Please do the back of the helmet for our show robot. It closes the head behind the face and comes off for access to the wiring. We build 50 robots a year, each with one.

Measure z from the nod axis, y to the rear from the turning axis and x from the middle.

- **Face half:** ends 0.15 mm short of the joint plane y 8. Your edge must continue its outline there: half width about 52 at z 8, 63.5 at z 36, 74 at z 80 and 83 at z 120, closing in a dome at z 200.
- **Inner frame:** its rear edge is at y 55, with M3 threads at x ±18, z 85.5, facing the rear.
- **Neck sleeve:** soft, centred on the turning axis and ending at z 5. It is 84 mm in diameter at that end and widens to 90 mm at z -35. The head turns 70° and nods 30° each way.

Indoor use. It carries only itself and a hand's push.

The edge has to continue the face's curves exactly, so the shell is cut from the same smooth head form at the joint plane. It stands back 0.15 mm from that plane, which allows for paint. It is printed in tough resin, because a mould for a double-curved piece makes no sense at 50 a year.

The wall is 2.4 mm and the back reaches y 92. Two bosses, about 10 mm thick, run forward from the skin to the frame's rear edge. Each screw head seats 4 mm behind the frame, so a short M3 x 8 is enough, with 4 mm in the thread. The heads lie about 25 mm deep, out of sight but in line with a straight key, and two screws free the shell.

At the bottom, part of a 92 mm round opening clears the end of the neck sleeve by 4 mm as the head turns. Nodded fully back, it does not clear: a sharp lower edge would press about 2 mm into the sleeve, and about 4 mm with the head fully turned as well, and could cut the rubber. The edge is therefore rounded to 1 mm. It still presses in, by less than 1 mm and by about 2.5 mm with the head turned, and the soft sleeve gives way. The face half's designer is asked to round that half's edge alike, as it would otherwise stand about 1.5 mm lower at the joint and, still sharp, press about 4 mm into the sleeve there with the head nodded back and fully turned, and could cut it.

The model, in CadQuery:

```python
"""Nape shell."""

import math

import cadquery as cq


def sin(degrees):
    return math.sin(math.radians(degrees))


def cos(degrees):
    return math.cos(math.radians(degrees))


CLEAR, HEAD_ROOM = 3.4, 6.2  # M3
WALL, SEAM_WIDTH, SEAM_DEPTH, GAP = 2.4, 1.4, 0.8, 0.3  # shells: wall, engraved seams, joint between two shells

HEAD_FOOT = 36 + 46  # drop of the neck link and length of the neck module
HEAD_BASE_T = 7
HEAD_REAR_Y = 55
# height, left, right, rear, front, squareness; the front is at -y
HEAD = [(-32, -23, 23, 46, 84, 2.4), (-16, -38, 38, -6, 92, 2.4), (8, -55, 55, -50, 99, 2.4), (36, -65, 65, -68, 103, 2.4), (80, -75, 75, -84, 107, 2.4), (120, -83, 83, -92, 107, 2.4), (200, -83, 83, -92, 107, 2.4)]
HEAD_DOME, HEAD_SPLIT = 78, 8
NAPE_SCREWS = [(x, HEAD_FOOT + HEAD_BASE_T / 2) for x in (-18, 18)]
NAPE_GRIP = 4
TEMPLES = [((-38, 152), (8, 168)), ((-18, 136), (8, 142))]  # (y, z) of the seams' rear runs


def section(x, y0, y1, z0, z1, n, mid):
    """The outline at height x: y0 to y1 wide at depth mid, z0 to z1 deep. n: 2 an ellipse, 3 full, 6 nearly square."""
    y, half, edges = (y0 + y1) / 2, (y1 - y0) / 2, []
    for high in (z1 - mid, z0 - mid):
        fine = [(y + half * math.copysign(abs(cos(t)) ** (2 / n), cos(t)), mid + high * (sin(t) ** (2 / n) if 0 < t < 180 else 0)) for t in range(181)]
        run = [0]
        for a, b in zip(fine, fine[1:]):
            run.append(run[-1] + math.dist(a, b))
        inner = []
        for k in range(1, 12):
            s = run[-1] * k / 12
            i = max(j for j, length in enumerate(run) if length <= s)
            inner.append([a + (b - a) * (s - run[i]) / (run[i + 1] - run[i]) for a, b in zip(fine[i], fine[i + 1])])
        ways = [cq.Vector(0, -math.copysign(run[-1] / 12, way * high), 0) for way in (1, -1)]
        points = [cq.Vector(-u, -v, x) for u, v in (fine[0], *inner, fine[-1])]
        edges.append(cq.Edge.makeSpline(points, tangents=ways, parameters=list(range(13)), scale=False))
    return cq.Wire.assembleEdges(edges)


def rounded(row, depth):
    """Rows that close an end over depth, as a dome."""
    x, y0, y1, z0, z1, n, mid = row
    y, rows = (y0 + y1) / 2, []
    for f in (0.12, 0.2, 0.3, 0.4, 0.5, 0.6, 0.7, 0.8, 0.87, 0.93, 0.97, 0.99, 1):
        rows.append((x + depth * (1 - math.sqrt(1 - f * f)), y + (y0 - y) * f, y + (y1 - y) * f, mid + (z0 - mid) * f, mid + (z1 - mid) * f, n, mid))
    return rows


def even(rows):
    """Rows at even steps, on curves that pass through the given ones and never overshoot them."""
    steps = [math.hypot(b[0] - a[0], max(abs(v - u) for u, v in zip(a[1:5], b[1:5]))) for a, b in zip(rows, rows[1:])]
    rates = [[(v - u) / h for u, v in zip(a, b)] for a, b, h in zip(rows, rows[1:], steps)]
    slopes = [rates[0], *([2 * p * q / (p + q) if p * q > 0 else 0 for p, q in zip(a, b)] for a, b in zip(rates, rates[1:])), rates[-1]]
    out, count = [], max(round(sum(steps) / 14), 2 * len(rows) if len(rows) < 10 else 16)
    for i in range(count):
        s, k = i * sum(steps) / (count - 1), 0
        while k < len(steps) - 1 and s > steps[k]:
            s, k = s - steps[k], k + 1
        t, h = s / steps[k], steps[k]
        out.append([(1 + 2 * t) * (1 - t) ** 2 * a + t * (1 - t) ** 2 * h * p + t * t * (3 - 2 * t) * b + t * t * (t - 1) * h * q
                    for a, b, p, q in zip(rows[k], rows[k + 1], slopes[k], slopes[k + 1])])
    return out


def across(rows, k, i):
    """How much wider than a wall its cut is, where column i of the rows slopes at row k."""
    a, b = rows[max(k - 1, 0)], rows[min(k + 1, len(rows) - 1)]
    return math.hypot(1, (b[i] - a[i]) / (b[0] - a[0]))


def head_body(wall=0):
    """The head as a smooth solid, or with wall the room inside."""
    rows = [(HEAD[0][0] + wall * 1.3, *HEAD[0][1:]), *HEAD[1:]]
    rows = [(r[0], *(r[i] + wall * across(rows, k, i) * (1 if i % 2 else -1) for i in range(1, 5)), r[5], (r[3] + r[4]) / 2) for k, r in enumerate(rows)]
    first, *middle, last = rows
    first = (first[0] - 0.3 * wall, *first[1:])
    last = (last[0] - wall, *last[1:])
    rows = [first, *middle, *rounded(last, wall - HEAD_DOME)[::-1]]
    return cq.Workplane(obj=cq.Solid.makeLoft([section(*r) for r in even(rows)]))


shell = head_body()

# the temples' seams, which just run over the joint
seam_floor = head_body(SEAM_DEPTH)
for x in (-100, 45):
    for (y0, z0), (y1, z1) in TEMPLES:
        plane = cq.Plane(origin=(x, y0, z0), xDir=(0, y1 - y0, z1 - z0), normal=(1, 0, 0))
        strip = (
            cq.Workplane(plane)
            .rect(math.hypot(y1 - y0, z1 - z0), SEAM_WIDTH, centered=(False, True))
            .extrude(55)
        )
        shell = shell.cut(strip.cut(seam_floor))

# the room inside, with a boss left for each screw
rear = cq.Workplane("XZ", origin=(0, HEAD_REAR_Y, 0)).pushPoints(NAPE_SCREWS)
bosses = rear.circle((HEAD_ROOM + 4) / 2).extrude(-70)
shell = shell.cut(head_body(WALL).cut(bosses))

# counterbored screw holes
holes = rear.circle(CLEAR / 2).extrude(-NAPE_GRIP - 1)
heads = (
    cq.Workplane("XZ", origin=(0, HEAD_REAR_Y + NAPE_GRIP, 0))
    .pushPoints(NAPE_SCREWS)
    .circle(HEAD_ROOM / 2)
    .extrude(-70)
)
shell = shell.cut(holes).cut(heads)

# the opening for the neck
shell = shell.cut(cq.Workplane("XY", origin=(0, 0, -40)).circle(92 / 2).extrude(74))

# the half behind the joint
half = cq.Workplane("XY", origin=(-100, HEAD_SPLIT + GAP / 2, -50)).box(200, 130, 270, centered=False)
shell = shell.intersect(half)

# the lower edge, which presses into the neck sleeve when the head nods back
nod = cq.Vertex.makeVertex(0, 46, 0)
result = shell.edges().sort(lambda e: e.distance(nod))[0].fillet(1)
```
